This cover closes the outboard side of a motorcycle's twist throttle and takes the thrust when a rider pulls 200 N on the grip; 40,000 a year, in mud and rain. With Z outboard along the handlebar, x sideways and y up (mm), its mouth takes a 2.4 thick plate, Z = 0 to 2.4, a 59 disc with lobe corners at (-33.4, ±16.2) and (-48, ±4.8), held by 3 mm thread-forming screws at (11.8, 20.4), (16.6, -16.6) and (-36, 9) that reach Z = 10.2. A 27.6 neck turns through its end, a 32.5 thrust washer bears inside at Z = 19, the grip starts at Z = 24.5, moving parts need 25.7 radius on the lobe's side to Z = 11 and spring legs 24.6 between 70° and 180° to Z = 18, and a hood must cover the clamp's saddle above the bar yet leave 8.5 screw heads at x = ±26.5, Z = -4.6 open from above.

The shape is a cup that draws along the bar, so it is injection moulded in PA6-GF30 with 2° of draft and 3 mm walls. Round the plate the wall thins to 2.2 mm, which leaves a ledge at Z = 2.4 for the plate to sit on.

Three 6.6 mm pillars have tapered pilot holes, 2.6 mm at the mouth. The screws hold over 7.8 mm. The lower one takes the largest share of the pull, 92 N, or about 1.3 MPa over 73 mm² of thread.

The 3 mm end wall ends at Z = 22, 2.5 mm short of the grip. Its 28.6 mm hole leaves 0.5 mm round the neck. The hood reaches Z = -6.5 and stops at two scallops that free the screw heads. A 4 mm notch at the bottom lets water out. The hood's sunk panel, 0.8 to 1.3 mm deep, leaves only about 1.1 mm of wall, which is the thinnest place.

CAD program (CadQuery, mm):

```python
"""Housing."""

import cadquery as cq
from math import cos, radians, sin, tan

DRUM_R, DRAFT = 32, 2
HOOD_Z, RIM_Z, CHAMFER_Z, LOBE_Z, FACE_Z = -6.5, 0.4, 15, 20.5, 22
DRUM_SLOPE, LOBE_SLOPE = 42, 54  # of the chamfers, from the bar's axis
LOBE = [(-15, 24), (-34.5, 18.5), (-50.5, 6)]  # its lower half mirrors this
PANEL_Z, PANEL_DEPTH, PANEL_MOUTH, PANEL_END, PANEL_LEAN = 3.5, 0.8, 50, 39, 36
SCALLOP_R = 5
WALL, RIM = 3, 2.2
PILLAR_W, PILLAR_R, PILLAR_ANGLES = 6.6, 23.5, (60, -45)  # one under the hood, one below the bar
LOBE_PILLAR, LOBE_PILLAR_ANGLE = (-36, 9), 127
SCREW_X = 26.5
PLATE_T = 2.4
DRAIN_W = 4
DRAIN_Z = 5
NECK_D = 27.6
RUN_PLAY = 1
END_WALL_Z = FACE_Z - WALL
PLATE_SCREWS = [
    *(cq.Location((0, 0, 0), (0, 0, 1), a) * cq.Location((PILLAR_R, 0, 0)) for a in PILLAR_ANGLES),
    cq.Location((*LOBE_PILLAR, 0), (0, 0, 1), LOBE_PILLAR_ANGLE),
]


def lean(length, angle):
    return length * tan(radians(angle))


def lobe_outline(inset, z):
    points = [(DRUM_R / 2, 0), *LOBE, *((x, -y) for x, y in reversed(LOBE))]
    return cq.Workplane("XY", origin=(0, 0, z)).polyline(points).close().offset2D(-inset, "intersection")


def pillar():
    """A round boss that narrows toward the wall."""
    a = radians(10)
    boss = cq.Workplane("XY", origin=(0, 0, PLATE_T))
    for r, rise in ((PILLAR_W / 2, 0), (PILLAR_W / 2 + lean(FACE_Z, 0.5), FACE_Z)):
        x, y = r * sin(a), r * cos(a)
        tail_x, tail_y = x + 8 * cos(a), y - 8 * sin(a)
        boss = (
            boss.workplane(offset=rise)
            .moveTo(x, y)
            .threePointArc((-r, 0), (x, -y))
            .lineTo(tail_x, -tail_y)
            .lineTo(tail_x, tail_y)
            .close()
        )
    return boss.loft(ruled=True).val()


def meeting_edges(body, one, other, floor):
    """The body's edges above Z = floor where the surfaces of two shapes cross."""
    skins = [cq.Compound.makeCompound(shape.Faces()) for shape in (one, other)]

    def on_both(edge):
        middle = edge.positionAt(0.5)
        point = cq.Vertex.makeVertex(*middle.toTuple())
        return middle.z > floor and all(skin.distance(point) < 1e-3 for skin in skins)

    return body.edges().filter(on_both)


def casing(start, wall=0):
    """Drum and lobe as one drafted solid from Z = start; with a wall, the room inside them."""
    inset, knee, top = wall + lean(start, DRAFT), CHAMFER_Z - 0.4 * wall, FACE_Z - wall
    r = DRUM_R - wall - lean(knee, DRAFT)
    lobe = (
        lobe_outline(inset, start)
        .extrude(knee - start, taper=DRAFT)
        .faces(">Z")
        .extrude(LOBE_Z - wall - knee, taper=LOBE_SLOPE)
        .edges("not <Z")
        .fillet(1.2)
    )
    profile = (
        cq.Sketch()
        .polygon([
            (0, start),
            (DRUM_R - inset, start),
            (r, knee),
            (r - lean(top - knee, DRUM_SLOPE), top),
            (0, top),
            (0, start),
        ])
        .vertices(cq.selectors.BoxSelector((1, start + 1, -1), (DRUM_R, FACE_Z + 1, 1)))
        .fillet(2)
    )
    drum = cq.Workplane("XZ").placeSketch(profile).revolve(360, (0, 0, 0), (0, 1, 0))
    body = drum.union(lobe)
    return meeting_edges(body, drum.val(), lobe.val(), start + 1).fillet(2)


def plate_blank(inset, start):
    """The casing's outline from Z = start to the ledge that the plate sits on."""
    inset += lean(start, 1)
    return (
        cq.Workplane("XY", origin=(0, 0, start))
        .circle(DRUM_R - inset)
        .extrude(PLATE_T - start, taper=1)
        .union(lobe_outline(inset, start).extrude(PLATE_T - start, taper=1))
    )


def hood_span():
    """Where the casing stands: outboard of its rim and drain notch, and above the bar between the scallops for the clamp screws."""
    x, far = SCREW_X - SCALLOP_R, 3 * DRUM_R
    side = [(x - 0.3, HOOD_Z), (x + 0.3, RIM_Z), (far, RIM_Z), (far, far)]
    notch = cq.Sketch().trapezoid(DRAIN_W, DRAIN_Z - RIM_Z, 84).vertices(">Y").fillet(1)
    return (
        cq.Workplane("XZ")
        .polyline([*side, *((-u, v) for u, v in reversed(side))])
        .close()
        .extrude(-far)
        .edges("|Y")
        .edges(cq.selectors.BoxSelector((-SCREW_X, 0, RIM_Z - 1), (SCREW_X, far, RIM_Z + 1)))
        .fillet(SCALLOP_R)
        .union(
            cq.Workplane("XY", origin=(0, 0, RIM_Z))
            .box(2 * far, 2 * far, far - RIM_Z, centered=(True, True, False))
        )
        .cut(
            cq.Workplane("XZ", origin=(0, 0, (RIM_Z + DRAIN_Z) / 2))
            .placeSketch(notch)
            .extrude(far)
        )
    )


def panel_recess():
    """The sunk trapezoid in the hood, open to its inboard edge."""
    outlines = []
    for drop in (-1.5, 10):
        wide, narrow = (width / 2 - lean(drop, PANEL_LEAN) for width in (PANEL_MOUTH, PANEL_END))
        outline = (
            cq.Sketch()
            .polygon([
                (-wide, HOOD_Z),
                (wide, HOOD_Z),
                (narrow, PANEL_Z),
                (-narrow, PANEL_Z),
                (-wide, HOOD_Z),
            ])
            .vertices(">Y")
            .fillet(1.5)
        )
        outlines.append(outline.moved(cq.Location((0, 0, drop - DRUM_R))))
    r, height = DRUM_R - lean(PANEL_Z, DRAFT) - PANEL_DEPTH, PANEL_Z - HOOD_Z + 1
    core = cq.Solid.makeCone(r - lean(height, 0.6), r, height, pnt=cq.Vector(0, 0, HOOD_Z - 1))
    return cq.Workplane("XZ").placeSketch(*outlines).loft(ruled=True).cut(cq.Workplane(obj=core))


# with three screw pillars and a rebate for the plate
cavity = casing(PLATE_T, WALL)
boss = pillar()
pillars = cq.Compound.makeCompound([boss.moved(place) for place in PLATE_SCREWS])
room = cavity.cut(cq.Workplane(obj=pillars))
room = meeting_edges(room, cavity.val(), pillars, PLATE_T + 1).fillet(0.8)
room = room.union(plate_blank(RIM, HOOD_Z))

housing = (
    casing(HOOD_Z)
    .intersect(hood_span())
    .cut(room)
    .cut(panel_recess())
    .cut(cq.Workplane("XY", origin=(0, 0, END_WALL_Z)).circle((NECK_D + RUN_PLAY) / 2).extrude(WALL))
)
for place, depth in zip(PLATE_SCREWS, (15.5, 15.5, 12)):  # cored pilot holes
    pilot = cq.Solid.makeCone(1.3, 1.3 - lean(depth, 0.6), depth)
    housing = housing.cut(cq.Workplane(obj=pilot.moved(place * cq.Location((0, 0, PLATE_T)))))

result = housing
```
